In this drone motor the outer part spins with the propeller and the windings stand still. We need the fixed piece that holds the shaft's two bearings and the windings.

Levels are in mm above the mounting plate's upper face.
- Plate: a 50 mm hole, 7 deep, and four M4 threads on a 62 mm circle.
- Bearings, two 6004 (42 outside, 12 wide): from -7 to 5 and from 32 to 44. They must be in line.
- Windings: a hub with a 50 mm bore, 6 thick, its underside at 16, held by the same four M4 screws. Below it, 74 mm across is free.
- A shaft collar of 54 mm turns above 48. Below it the shaft is 26 mm thick.
- Loads: propeller thrust of 450 N upward through the upper bearing's outer ring, and 16 N m of motor torque.

100 a year, in warm, dusty air.

Two bearings in line means one bore cut in one chucking, so this is a turned piece, in 6061-T6. The bore is 42.03 mm right through to a lip at the top, and both bearings go in from below.

The lip takes the thrust. Its ring between 37 and 42 mm has 310 mm² of face, so 450 N presses with 1.5 MPa. It is 3 mm thick and ends at 47, 1 mm under the turning collar, and its 37 mm opening clears the shaft.

Outside, the tube is 49.96 mm, to fit both the plate's hole and the windings' bore, which leaves a wall of 4 mm. Between them stands a 72 mm flange, 16 mm thick, that sets the windings' height. The four screws pass through it in 4.5 mm holes, clamping hub, flange and plate together; at 16 N m each carries about 130 N sideways. The spigot and the flange's underside are cut in the same chucking as the bore, so the shaft stands square to the plate.

The part in OpenSCAD (millimetres):

```openscad
// Bearing tube. Holds both 6004 bearings in one bore; its lip takes the rotor's thrust.
// z = 0 is the underside of the windings' hub; the plate's upper face is at z = -16.

$fn = 96;
eps = 0.01;

CLEARANCE = 4.5;  // M4
CARRIER_TOP = -16;
MAIN_BEARING = [20, 27, 42, 12];
LOWER_BEARING = -23;
UPPER_BEARING = 16;
TUBE_D = 50;
TUBE_FLANGE = 72;
TUBE_LIP = 37;
STATOR_PCD = 62;

BEARING_TOP = UPPER_BEARING + MAIN_BEARING[3];
TUBE_OUTSIDE = [
    [TUBE_D / 2 - 0.52, LOWER_BEARING + 0.2],
    [TUBE_D / 2 - 0.02, LOWER_BEARING + 0.7],
    [TUBE_D / 2 - 0.02, CARRIER_TOP],
    [TUBE_FLANGE / 2, CARRIER_TOP],
    [TUBE_FLANGE / 2, 0],
    [TUBE_D / 2 - 0.02, 0],
    [TUBE_D / 2 - 0.02, BEARING_TOP + 2],
    [TUBE_D / 2 - 1.02, BEARING_TOP + 3]
];
TUBE_BORE = MAIN_BEARING[2] + 0.03;  // G7
TUBE_INSIDE = [
    [TUBE_LIP / 2, BEARING_TOP + 3],
    [TUBE_LIP / 2, BEARING_TOP],
    [TUBE_BORE / 2, BEARING_TOP],
    [TUBE_BORE / 2, LOWER_BEARING + 0.7],
    [TUBE_BORE / 2 + 0.5, LOWER_BEARING + 0.2]
];

module pattern(pcd, count, start = 45) {
    for (k = [0 : count - 1])
        rotate([0, 0, start + k * 360 / count])
            translate([pcd / 2, 0, 0])
                children();
}

difference() {
    rotate_extrude()
        polygon(concat(TUBE_OUTSIDE, TUBE_INSIDE));

    pattern(STATOR_PCD, 4)
        translate([0, 0, CARRIER_TOP - eps])
            cylinder(d = CLEARANCE, h = -CARRIER_TOP + 2 * eps);
}
```
